This is the beam of a small robot's upper arm, between a fork at the shoulder and a socket that carries the elbow's servo. Distances are from the shoulder axis, along the arm.

- Both neighbours have square bores of 20.3 mm. The fork's stop is at 22 mm, the socket's floor at 150 mm.
- M5 screws come in from the left and the right at 30, 44, 124.5 and 138.5 mm. Their tips end 4.5 mm from the centre line.
- A lead of three wires, each 1.4 mm thick, enters at 28.5 mm and leaves at 131 mm, both on the underside. It has 9.5 x 3.8 mm plugs on both ends before it is fitted.
- Bending is 2.2 N m with the arm stretched and 4.1 N m at stall. The bar may add no more than 0.5 mm of sag at the grip point, 309 mm beyond the elbow.
- 120 a year, no special tooling.

A plain square tube would fit the bores, but it would need eight threads, and the lead's plugs would have to be threaded through it. Standard 20 x 20 mm profile with a 6 mm slot in each face solves both. Nuts in the side slots take the M5 screws wherever they fall, and the lead is laid into the lower slot from outside. The slot's mouth is 6.2 mm and the three wires side by side take 4.2.

The profile is bought in 6063-T6, sawn to 128 mm, deburred and anodised black. The core inside the slots is 7.8 mm across, so the screw tips stay 0.6 mm clear of it.

Its second moment of area is about 7,200 mm⁴. At 2.2 N m the bar bends by at most 2200 x 128 / (69,000 x 7,200) = 0.00057 rad. Its middle is 64 + 309 = 373 mm from the grip point, so the sag there is at most 0.21 mm, within the 0.5 allowed. At stall the stress is under 6 MPa.

The part in FreeCAD (millimetres):

```python
"""Upper arm bar, drawn along z; z = 0 is its shoulder end, 22 mm from the shoulder axis."""

import FreeCAD as App
import Part
from FreeCAD import Vector

BAR, BAR_SLOT, BAR_LIP, BAR_CORE, BAR_ROOM, BAR_HOLE = 20, 6.2, 1.6, 7.8, 11, 4.2  # 20 x 20 profile, slot 6
BAR_START = 22
UPPER_BAR_END = 150


def mirrored(half):
    """A closed outline from its half above the x axis."""
    points = half + [(x, -y) for x, y in reversed(half)]
    return Part.makePolygon([Vector(x, y, 0) for x, y in points + points[:1]])


def slotted_bar(size, slot, lip, core, room, hole, web, corner, length):
    """A square bar with a T-slot in each face."""
    out = size / 2
    body = Part.makeBox(size, size, length, Vector(-out, -out, 0))
    corners = [e for e in body.Edges if abs(e.CenterOfMass.z - length / 2) < 1e-6]
    body = body.makeFillet(corner, corners)

    outline = mirrored([(out, slot / 2), (out - lip, slot / 2), (out - lip, room / 2), (room / 2 + web, room / 2), (core / 2, core / 2 - web)])
    groove = Part.Face(outline).extrude(Vector(0, 0, length))
    grooves = [groove.rotated(Vector(0, 0, 0), Vector(0, 0, 1), 90 * i) for i in range(4)]
    return body.cut(grooves + [Part.makeCylinder(hole / 2, length)])


end = UPPER_BAR_END

bar = slotted_bar(BAR, BAR_SLOT, BAR_LIP, BAR_CORE, BAR_ROOM, BAR_HOLE, web=1.1, corner=1, length=end - BAR_START)

result = bar
Part.show(result)
```
